- Sets a belt idler out to the plane of its belt, on a machine's drive plate.
- Datum: the plate's outer face. The idler's hub must sit 40 mm out from it.
- One M8 screw runs through idler and spacer into a thread in the plate, and clamps all three with about 15 kN.
- The hub's foot is a 26 mm disc whose centre lies 5 mm off the screw, because the hub is turned to tighten the belt.
- The belt pushes sideways with up to 560 N, 55 mm out from the plate.
- Room: 50 mm across. Inside a cover, dry.
- 60 a year.

A plain sleeve does this job. It is turned from 6061 aluminium bar, drilled and parted off in one clamping, which leaves both ends square to the bore. The length of 40 mm puts the belt in its plane.

The 8.5 mm bore clears the M8 screw and keeps the sleeve nearly central on it. The outside is 30 mm. The hub's foot reaches 18 mm from the screw on its far side and the sleeve 15, so the foot overhangs by 3 mm there and is fully carried elsewhere.

The screw squeezes the sleeve's full section with 15,000 / 650 mm² = 23 N/mm². The foot covers only about 410 mm² of the sleeve's end, so the mean there is 15,000 / 410 mm² = 37 N/mm². It presses hardest at its near edge, 8 mm from the screw, but even three times the mean is far below the 240 N/mm² at which the alloy yields. The belt tries to tip it with 560 N x 55 mm = 31 N m. The clamping force keeps the whole ring under pressure on the plate up to 15,000 N x 4 mm = 60 N m, so that joint stays closed. Under the foot the belt's lever is only 15 mm, which makes 560 N x 15 mm = 8 N m, and it would take 15,000 N x 8 mm = 120 N m to tip the hub over its near edge.

The part in OpenSCAD (millimetres):

```openscad
// Idler spacer.

$fn = 96;

inner_belt = 19; // from the end plate's inner face
outer_belt = 59;

length = outer_belt - inner_belt;
outside = 30;
bore = 8.5;

eps = 0.01;

difference() {
    cylinder(d = outside, h = length);
    translate([0, 0, -eps])
        cylinder(d = bore, h = length + 2 * eps);
}
```
